A drone's control board needs a floor that closes the belly of its plastic body and leads about 3 W out to the air below. The panel fits into a recess of 117.2 x 127.2 mm, 8.2 mm deep with free room below. From its centre, four 2.9 mm tapping screws with 5.5 mm heads enter from below at (±50, ±57.5) mm and pull it against 4.8 mm stops; a foam gasket surrounds a 92 x 104 mm window. Inside, the board stands on M3 studs at (±40, ±46) mm, and a soft 40 x 36 mm pad brings its heat to the panel. The outside meets spray and a daily rinse. Yearly need: 1,000.

Heat has to cross a sealed wall, so the wall itself is the heat sink. Extruded 6063 gives plate and fins in one piece, and each panel is a 126 mm length sawn from the bar. Anodising protects it from the spray.

The plate is 116 mm wide and 3 mm thick, which leaves 0.6 mm of play all round in the recess. Twelve fins, 4.5 mm high, bring the outer surface to about 1.8 times that of a flat plate. Their 10 mm pitch leaves 7.6 mm between them, so the 5.5 mm screw heads sit on the plate and every hole misses a fin. The M3 holes for the board are tapped right through, because 3 mm is too thin for a useful blind thread; the studs go in with sealant.

The part in FreeCAD (millimetres):

```python
"""Front panel."""

import FreeCAD as App
import Part
from FreeCAD import Vector

BOTH = (-1, 1)

PANEL_W = 116
PANEL_L = 126
PANEL_T = 3
FIN_COUNT, FIN_PITCH, FIN_T, FIN_H = 12, 10, 2.4, 4.5
PANEL_SCREWS = [(a * 50, b * 57.5, 3.2) for a in BOTH for b in BOTH]
BOARD_SCREWS = [(a * 40, b * 46, 3) for a in BOTH for b in BOTH]  # M3, tapped through


def drill(shape, holes):
    cutters = [Part.makeCylinder(d / 2, PANEL_T + 1, Vector(x, y, -PANEL_T - 0.5)) for x, y, d in holes]
    return shape.cut(cutters)


def panel_section():
    points = [(PANEL_W / 2, -PANEL_T), (PANEL_W / 2, 0), (-PANEL_W / 2, 0), (-PANEL_W / 2, -PANEL_T)]
    for k in range(FIN_COUNT):
        x = (k - (FIN_COUNT - 1) / 2) * FIN_PITCH
        points += [(x - FIN_T / 2, -PANEL_T), (x - FIN_T / 2, -PANEL_T - FIN_H), (x + FIN_T / 2, -PANEL_T - FIN_H), (x + FIN_T / 2, -PANEL_T)]
    corners = [Vector(x, -PANEL_L / 2, z) for x, z in points]
    return Part.Face(Part.makePolygon(corners + corners[:1]))


def long_edges(shape, low, high):
    """The edges along the panel's length between two heights."""
    return [e for e in shape.Edges if abs(e.Length - PANEL_L) < 1e-4 and low - 0.01 < e.CenterOfMass.z < high + 0.01]


def make_front_panel():
    panel = panel_section().extrude(Vector(0, PANEL_L, 0))
    # fin tips, then fin roots and the plate's own edges
    panel = panel.makeFillet(0.8, long_edges(panel, -PANEL_T - FIN_H, -PANEL_T - FIN_H))
    panel = panel.makeFillet(0.5, long_edges(panel, -PANEL_T, 0))
    return drill(panel, PANEL_SCREWS + BOARD_SCREWS)


result = make_front_panel()
Part.show(result)
```
